Two arms carry the tool coupling of a mowing machine and swing on the hull. This is one of them.

1. Datum: the pivot's axis, y forward, z up. The arm swings from 4.5° down to 23.5° up.
2. Pivot pin 20 mm, in a bought bush 23 mm outside and 10 mm long. The supports on either side are 14 mm apart.
3. The coupling plate's rear face is 221 mm ahead, from 105 mm below to 140 mm above the axis.
4. A cross tube ends against the inner side: 158 to 198 mm ahead, 15 to 75 mm above. A lift cylinder pushes on tube and plate midway between the arms.
5. If the cylinder stalls, each pivot holds 11.3 kN.
6. The hull's front wall is 40 mm behind the axis. A hull plate below reaches up to 118 mm under the axis.
7. Dirt, no daily greasing; 300 a year.

The supports leave 14 mm, so the arm is a flat 12 mm plate with 1 mm free on each side. It is laser-cut from S355 and welded to tube and coupling plate. Both arms' bush seats are reamed in line afterwards, because welding pulls them out of line.

The shape widens from the pivot to a 212 mm edge against the coupling plate, where a tool that catches on one side twists hardest. At the pivot the plate is about 64 mm high. Less the 23 mm seat that leaves 41 × 12 = 490 mm², or 23 MPa at 11.3 kN. The bush sees 11,300 / (20 × 10) = 57 MPa.

A three-cornered window takes out metal near the middle of the height, where bending stress is low.

The rounded heel stays within the 40 mm to the front wall as the arm swings. With the arm fully down, its lower front corner is 109 mm below the axis, 9 mm above the level of the hull plate.

The part in build123d (millimetres):

```python
"""Lift arm."""

from functools import cache
from math import acos, sin, tan
from build123d import *

ARM = 12
LIFT_AT = (990, 330)
COUPLING_Y = 1211
X = (1, 0, 0)
Z = (0, 0, 1)
CUT = Mode.SUBTRACT


def about(origin, points):
    """Points measured from origin; a third figure, the corner's radius, is kept."""
    return [(p[0] - origin[0], p[1] - origin[1], *p[2:]) for p in points]


class Outline(BaseSketchObject):
    """A face through corners (u, v), or (u, v, radius) where they are round."""

    def __init__(self, *corners, mode=Mode.ADD):
        p, ends, edges = [Vector(*c[:2]) for c in corners], [], []
        for k, corner in enumerate(corners):
            r = corner[2] if len(corner) > 2 else 0
            back, on = (p[k - 1] - p[k]).normalized(), (p[(k + 1) % len(p)] - p[k]).normalized()
            half = acos(max(-1, min(1, back.dot(on)))) / 2
            ends.append((p[k] + back * (r / tan(half)), p[k] + on * (r / tan(half))))
            if r:
                edges.append(Edge.make_three_point_arc(ends[k][0], p[k] + (back + on).normalized() * (r / sin(half) - r), ends[k][1]))
        edges += [Edge.make_line(a[1], b[0]) for a, b in zip(ends, ends[1:] + ends[:1]) if (a[1] - b[0]).length > 1e-6]
        face = Face(Wire.combine(edges)[0])
        super().__init__(face if face.normal_at().Z > 0 else -face, mode=mode)


def at(point, way=Z, x=None):
    """A place whose z axis points the given way."""
    return Location(Plane(point, x_dir=x, z_dir=way))


@cache
def make_lift_arm():
    y, z = LIFT_AT
    with BuildPart() as arm:
        with BuildSketch(Plane.YZ):
            Outline(*about(LIFT_AT, [(y - 30, z - 27, 27), (1090, 285, 100), (COUPLING_Y, 238), (COUPLING_Y, 450), (1150, 445, 40), (y - 30, z + 18, 27)]))
            Circle(23 / 2, mode=CUT)
            Outline(*about(LIFT_AT, [(1040, 322, 10), (1120, 305, 10), (1120, 385, 10)]), mode=CUT)
        extrude(amount=ARM / 2, both=True)
    return arm.part


def on(base, points, z=0, way=Z):
    """Places on a parent's plane."""
    return [base * at((*p, z), way, X) for p in points]


result = make_lift_arm()
```
